A rover's driving camera, 0.3 kg with its foot, stands in an open recess in a 3 mm plastic body cover and must not shake or sag there, in sun, rain and jolts of 3 g. Measured back from the recess floor's front edge and out from its centre line, the floor is 192 mm wide in front and 268 at the back, 197 long, with corners of 14 and 70 mm radius and a 3 mm fillet at its walls; it has 5.5 mm holes at (19, ±80) and (122, ±110), 8 mm drains at (12, ±60), and 9.5 mm holes at (75, ±51), where the foot is screwed down from above with M4. A cable gland, 20 across flats, comes up through the floor at (159, 0) as the cover is lowered; 20 a year.

Warm plastic creeps under a screw, so the camera needs metal beneath it that spreads its load over the floor. The force is small, 0.3 × 9.81 × 3 = 9 N, and 2 mm of 5052 aluminium is enough. It is laser cut and anodised against the weather.

The plate follows the recess floor 4 to 5 mm inside its edge, so it lies flat and clear of the 3 mm fillet. Four M4 screws clamp it to the plastic through 4.5 mm holes, well out toward the corners. Under the floor their nuts, 7 across flats, would bear on only 19 mm² of plastic round each 5.5 mm hole, and creep would slacken them. Each nut therefore needs a washer 12 mm across and 1 thick, which bears on 89 mm²; M4 x 12 screws still reach through a 5 mm locking nut.

The camera's foot comes off from above, with no hand under the cover. Its two holes are therefore 5.4 mm, for self-clinching M4 nuts whose bodies sit in the floor's 9.5 mm holes.

The gland's corners measure 23.1 mm. A 28 mm hole lets it through with 2.4 to spare while the cover is lowered by eye. Two 8 mm holes repeat the drains, which the plate would otherwise shut.

The model, in CadQuery:

```python
"""Recess plate. x runs out from the centre line and y backward, with the recess floor's front edge at y = -337; the plate lies on the floor at z = 0."""

import cadquery as cq

SHEET_T = 2
TUB_GLAND = 25
LID_GLAND = 16
GLAND_FLATS = {TUB_GLAND: 30, LID_GLAND: 20}
CLINCH_HOLE = 5.4
RECESS_FRONT = -337
RECESS_BACK = -140
RECESS_HALF = (96, 134)
RECESS_SCREWS = [(s * x, y) for s in (-1, 1) for x, y in ((80, -318), (110, -215))]
FRONT_CAMERA_Y = -262
CAMERA_FOOT_X = 51
CAMERA_WAY, RECESS_DRAINS, DRAIN_D = (0, -178), [(-60, -325), (60, -325)], 8
CLEAR = {3: 3.4, 4: 4.5, 5: 5.5, 6: 6.6, 8: 9}

front, back = RECESS_HALF
plate = (
    cq.Workplane("XY")
    .polyline([
        (front - 4, RECESS_FRONT + 4),
        (back - 5, RECESS_BACK - 4),
        (-(back - 5), RECESS_BACK - 4),
        (-(front - 4), RECESS_FRONT + 4),
    ])
    .close()
    .extrude(SHEET_T)
    .edges("|Z and <Y").fillet(10)
    .edges("|Z and >Y").fillet(66)
)

result = (
    plate.faces(">Z").workplane(origin=(0, 0, 0))
    .pushPoints(RECESS_SCREWS).hole(CLEAR[4])
    .pushPoints([CAMERA_WAY]).hole(GLAND_FLATS[LID_GLAND] + 8)
    .pushPoints(RECESS_DRAINS).hole(DRAIN_D)
    .pushPoints([(s * CAMERA_FOOT_X, FRONT_CAMERA_Y) for s in (-1, 1)]).hole(CLINCH_HOLE)
)
```
